Needed: 100,000 a year of the upright shaft that turns a toy robot's head and lets its wires through. Heights are in mm above the cam's seat in the gear case.
- Lower bearing: 10.35 hole, from −1.6 to 0
- Cam at 0 to 2.6, spring above it, clutch ring at 10.8 to 13.8. All slide on from below, and cam and ring must turn with the shaft, in one position only
- Gear at 13.8 to 16.9, bore 12.2, runs free and is pushed up with 8 N
- Case lid: inner face at 18.6, hole 12.15 up to 19.8
- Helmet's neck: 20.1 to 26.5, drops on from above and turns with the shaft, in one position only
- Eight 0.8 mm wires pass through, and their plugs, up to 7.3 mm across corners
- Torque 0.07 N m; the head's weight rests elsewhere
- Runs greased and indoors

The plugs set the inside: an 8 mm bore at its narrowest, opening slightly to both ends so that two core pins can leave it. The bearings set the outside, which leaves walls of about 0.9 mm at the foot. That is enough, as 0.07 N m twists the tube with less than 1 MPa.

A collar 15.6 mm across stands between gear and lid. It stops the gear and passes the spring's 8 N to the lid. Below it come a 12 mm journal for the gear, a keyed length and a 10.2 mm foot. Above it come a 12 mm journal for the lid and a second keyed length for the helmet.

Each keyed length has a 10.5 mm core and two opposite keys, 3.2 and 2.2 mm wide, so parts go on one way round only. Everything tapers away from the collar, so the mould opens along the axis and no parting line crosses a journal.

Injection-moulded acetal gives bearings that run on little grease.

The model, in OpenSCAD:

```openscad
// Neck shaft. The model's z = 0 is the collar's underside, 16.9 above the cam's seat; the constants give heights above the floor under the robot, where that seat is at 158.6.

$fn = 96;

BOSS_DRAFT = 0.6;
LEAD_IN = 0.3;
CASE_WALL = 1.2;
NECK_LID = 178.4;
SHAFT_D = 12;
SHAFT_CORE = 10.5;
SHAFT_KEYS = [3.2, 2.2];
SHAFT_BORE = 8;  // the bore passes the leads' plugs
SHAFT_FOOT = 10.2;
SHAFT_Z = [156.5, 188];
NECK_GEAR_Z = 172.4;
CLUTCH_D = 15.6;
CAM_Z = [158.6, 161.2];
eps = 0.01;
overlap = 0.5;

// A round post from z = 0 up; with draft it shrinks along its way.
module post(d, length, draft = 0) {
    cylinder(r1 = d / 2, r2 = d / 2 - length * tan(draft), h = length);
}

// The neck shaft's section, along z: a wide key toward -y and a narrow one toward +y, so that all goes on one way round.
// Its sizes hold at z = 0; its root reaches below that, into the journal.
module keyed(length, draft = 0) {
    more = overlap * tan(draft);
    full = length + overlap;

    translate([0, 0, -overlap]) {
        post(SHAFT_CORE + 2 * more, full, draft);
        intersection() {
            post(SHAFT_D + 2 * more, full, draft);
            for (key = [[-1, SHAFT_KEYS[0]], [1, SHAFT_KEYS[1]]]) {
                wide = key[1] + 2 * more;
                translate([0, key[0] * 5, 0])
                    linear_extrude(height = full, scale = [1 - 2 * full * tan(draft) / wide, 1])
                        square([wide, 6], center = true);
            }
        }
    }
}

// Hollow, for the head's wires; the keys below take the clutch and the cam, those above turn the helmet.
module neck_shaft() {
    low = SHAFT_Z[0];
    high = SHAFT_Z[1];
    r = SHAFT_D / 2;
    core = SHAFT_CORE / 2 - 0.1;
    collar = NECK_GEAR_Z + 3.1;
    seat = NECK_GEAR_Z + 0.1;
    top = NECK_LID - CASE_WALL - 0.05;
    neck = NECK_LID + 0.2;
    foot = CAM_Z[0] + 0.2;
    tip = high - 1;
    slim = SHAFT_CORE / 2 - (tip - neck) * tan(BOSS_DRAFT);
    lean = tan(0.7);  // the journals' draft
    outline = [
        [SHAFT_BORE / 2 + 0.2, low],
        [SHAFT_FOOT / 2 - LEAD_IN, low],
        [SHAFT_FOOT / 2 - (foot - low) * lean, low + LEAD_IN],
        [SHAFT_FOOT / 2, foot],
        [core, seat],
        [r, seat],
        [r + (collar - seat) * lean, collar],
        [CLUTCH_D / 2, collar],
        [CLUTCH_D / 2, top],
        [r + (neck - top) * lean, top],
        [r, neck],
        [core, neck],
        [slim - 0.05, tip],
        [slim - 0.4, high],
        [SHAFT_BORE / 2 + 0.15, high],
        [SHAFT_BORE / 2, collar + 0.5],
    ];

    translate([0, 0, -collar]) {
        difference() {
            union() {
                translate([0, 0, seat]) mirror([0, 0, 1]) keyed(seat - foot, BOSS_DRAFT);
                translate([0, 0, neck]) keyed(tip - neck, BOSS_DRAFT);
            }
            translate([0, 0, low - eps]) post(SHAFT_BORE + 1, high - low + 2 * eps);
        }
        rotate_extrude() polygon(outline);
    }
}

neck_shaft();
```
